This ring encloses a servomotor's resolver and wiring, and carries two connectors. Measure depths in mm from the motor's mounting face, and angles from the rear with the signal connector at 90°.
- Main housing: face at 66; spigot 105.9 across, with an O-ring groove at 67.5–69.5; a 3 mm pin stands out 5 mm at radius 57, 122°.
- Cover: face at 97.5; lip 105.9 across, with an O-ring groove at 94–96.
- Four M3 screws run from the cover through to the main housing, on circle 118 from 22.5°.
- Connectors at 90° and 0°: cut-out 23.5, flat base 28.6 square on a gasket, four M2.5 screws on a 23 square needing 5.5 of thread. Each stands 15.8 above its seat.

The whole motor must stay within 190 across. Expect water jets, 110 °C and hand forces on the plugs. We build 2,000 a year.

Two flat seats on a round, sealed ring suit a die casting in A380. The halves draw along the axis with 1° of draft, and a slide forms each connector's pad and hole. Bore, end faces and pads are then machined.

The connectors sit at depth 81.5, where a 23.5 mm hole runs from 69.75 to 93.25. That just clears both O-ring grooves.

Each pad lies 60.3 mm from the axis and is 35 mm wide. At that height the M2.5 holes end about 1.5 mm short of the bore, so they cannot leak. The connectors' tops come to 76.1 mm from the axis, well inside the limit.

The bore is 106 mm with a lead-in at each end for the O-rings. The wall is 3.7 mm at the cover's end. The M3 screws pass through 3.4 mm holes in bosses outside the bore, beyond the seals. One of two taller ribs holds the pin's blind hole. Low ribs run along the outside.

The model, in CadQuery:

```python
"""Rear housing."""

import math
import cadquery as cq

BACK_Z = 66
REAR_D, REAR_BORE, REAR_Z = 113.4, 106, 97.5  # diameter at the cover's end
RIB_ANGLES, RIB_W, RIB_H, SIDE_PAD_W = (14.5, 24, 33.5), 3, 1.3, 19
TIE_PCD, TIE_BOSS_D, FOOT_PCD, FOOT_D = 118, 6.4, 110, 11  # a wider foot blends each boss into the wall
LOBE_ANGLES, LOBE_R, LOBE_D = (54.5, 144.5), 57, 5.4  # two taller ribs, which the cover follows
SOCKET_ANGLE, SOCKET_Z, SOCKET_PAD, SOCKET_PAD_W = 112.5, 81.5, 60.3, 35  # the feedback connector's pad
POWER_TURN = -90  # the power connector's pad lies a quarter turn from it, on the far side
SOCKET_HOLES = 23
SOCKET_SCREW = 2.5
SOCKET_HOLE_D = 23.5
SOCKET_DEPTH = 5.5
PIN_D = 3
PIN_DEPTH = 5.7
EASY = 0.1
LEAD_IN = 0.5
EDGE = 0.3
STOCK = 0.4
PITCH = {2.5: 0.45, 3: 0.5, 4: 0.7, 5: 0.8, 6: 1}  # ISO 261
CLEARANCE = {3: 3.4, 5: 5.5}  # ISO 273
SMALL = 3
REAR_L = REAR_Z - BACK_Z
REAR_TURN = SOCKET_ANGLE - 90  # the rear housing is drawn with the feedback connector's pad upward
POWER_ANGLE = SOCKET_ANGLE + POWER_TURN
PAD_TURNS = (0, POWER_TURN)


def sin(angle):
    return math.sin(math.radians(angle))


def cos(angle):
    return math.cos(math.radians(angle))


def tan(angle):
    return math.tan(math.radians(angle))


def polar(radius, angle):
    return radius * cos(angle), radius * sin(angle)


def circle_of(diameter, count, start=0):
    return [polar(diameter / 2, start + 360 * k / count) for k in range(count)]


REAR_HOLES = circle_of(TIE_PCD, 4, 45 - REAR_TURN)
REAR_CLOCK_HOLE = polar(LOBE_R, LOBE_ANGLES[1] - REAR_TURN)
SOCKET_SCREWS = [(i * SOCKET_HOLES / 2, k * SOCKET_HOLES / 2) for i in (-1, 1) for k in (-1, 1)]


def pad_face(turn, height=SOCKET_PAD):
    """The middle of a connector's pad on the rear housing."""
    return cq.Plane(
        origin=(*polar(height, 90 + turn), SOCKET_Z),
        xDir=(*polar(1, turn), 0),
        normal=(*polar(1, 90 + turn), 0),
    )


def revolved(points):
    """A solid of revolution about the axis from (radius, z) points."""
    return cq.Workplane("XZ").polyline(points).close().revolve(360, (0, 0, 0), (0, 1, 0))


def drilled(diameter, depth, way=-1):
    """A blind hole, which ends in the drill's point."""
    radius = diameter / 2
    return revolved([(0, 0), (radius, 0), (radius, way * depth), (0, way * (depth + radius / tan(59)))])


def tapped(size, depth):
    """A blind tapped hole, drilled two pitches deeper than the thread."""
    thread = cq.Workplane("XY").circle(size / 2).extrude(-depth)
    return thread.union(drilled(size - PITCH[size], depth + 2 * PITCH[size]))


def rear_core():
    """The rear housing's bore as cast."""
    length = REAR_L + 2 * STOCK
    return revolved([(0, BACK_Z - STOCK), (REAR_BORE / 2 - EDGE, BACK_Z - STOCK),
                     (REAR_BORE / 2 - EDGE - length * tan(1), REAR_Z + STOCK), (0, REAR_Z + STOCK)])


def socket_core(turn):
    """A connector's hole as cast."""
    core = cq.Solid.makeCone(SOCKET_HOLE_D / 2 - 0.8, SOCKET_HOLE_D / 2 - 0.2, 12)
    return core.moved(pad_face(turn, SOCKET_PAD + STOCK - 12).location)


def rear_casting():
    """Die casting; for each connector a slide forms the pad's top and its hole."""
    grow, length = tan(1) * (REAR_L + 2 * STOCK), REAR_L + 2 * STOCK
    radius = REAR_D / 2
    ribs = [side + way * a for side in range(0, 360, 90) for a in RIB_ANGLES for way in (-1, 1)]
    ribs = [a for a in ribs if min(abs(a - SOCKET_ANGLE), abs(a - POWER_ANGLE)) > 20 and min(abs(a - lobe) for lobe in LOBE_ANGLES) > 5]

    def base():
        return cq.Workplane("XY", origin=(0, 0, BACK_Z - STOCK))

    def drafted(top_radius, points):
        cone = cq.Solid.makeCone(top_radius + grow, top_radius, length)
        return base().pushPoints(points).eachpoint(lambda loc: cone.moved(loc), True)

    def pad_outline(more):
        half, top = (SOCKET_PAD_W + 6) / 2 + more, SOCKET_PAD + STOCK
        slope = 12 / tan(76)
        return [(-half, top - 12), (half, top - 12), (half - slope, top), (-half + slope, top)]

    def side_outline(plane, more):
        outer, half, inner = radius + 0.7 + more, SIDE_PAD_W / 2 + more, radius - 3
        corner = math.sqrt(outer**2 - half**2)
        return (
            plane.moveTo(inner, -half)
            .lineTo(corner, -half)
            .threePointArc((outer, 0), (corner, half))
            .lineTo(inner, half)
            .close()
        )

    casting = (
        drafted(radius, [(0, 0)])
        .union(drafted(RIB_W / 2, [polar(radius + RIB_H - RIB_W / 2, a - REAR_TURN) for a in ribs]))
        .union(drafted(LOBE_D / 2, [polar(LOBE_R, a - REAR_TURN) for a in LOBE_ANGLES]))
        .union(drafted(TIE_BOSS_D / 2, REAR_HOLES))
        .union(drafted(FOOT_D / 2, circle_of(FOOT_PCD, 4, 45 - REAR_TURN)))
    )

    pad = (
        base().polyline(pad_outline(grow)).close()
        .workplane(offset=length).polyline(pad_outline(0)).close()
        .loft()
    )
    for turn in PAD_TURNS:
        casting = casting.union(pad.rotate((0, 0, 0), (0, 0, 1), turn))

    side_pad = side_outline(side_outline(base(), grow).workplane(offset=length), 0).loft()
    for side in (180, 270):
        casting = casting.union(side_pad.rotate((0, 0, 0), (0, 0, 1), side - REAR_TURN))

    casting = casting.cut(rear_core())
    for turn in PAD_TURNS:
        casting = casting.cut(socket_core(turn))
    return casting


def rear_bore():
    """(radius, z) through the rear housing, with a lead-in for the O-ring at each end."""
    bore, c = REAR_BORE / 2, LEAD_IN
    return [(bore + c, BACK_Z), (bore, BACK_Z + 2 * c), (bore, REAR_Z - 2 * c), (bore + c, REAR_Z)]


far = TIE_PCD
housing = (
    rear_casting()
    .cut(revolved([(0, BACK_Z - 1), (far, BACK_Z - 1), (far, BACK_Z), *rear_bore(), (far, REAR_Z), (far, REAR_Z + 1), (0, REAR_Z + 1)]))
    .cut(cq.Workplane("XY", origin=(0, 0, BACK_Z)).pushPoints(REAR_HOLES).circle(CLEARANCE[SMALL] / 2).extrude(REAR_L))
    .cut(drilled(PIN_D + 2 * EASY, PIN_DEPTH, 1).translate((*REAR_CLOCK_HOLE, BACK_Z)))
)

screw_hole = tapped(SOCKET_SCREW, SOCKET_DEPTH).val()
for turn in PAD_TURNS:
    face = pad_face(turn)
    housing = (
        housing
        .cut(cq.Workplane(face).rect(SOCKET_PAD_W + 2, REAR_L + 2).extrude(3))
        .cut(cq.Workplane(face).circle(SOCKET_HOLE_D / 2).extrude(-11))
        .cut(cq.Workplane(face).pushPoints(SOCKET_SCREWS).eachpoint(lambda loc: screw_hole.moved(loc), True))
    )

result = housing
```
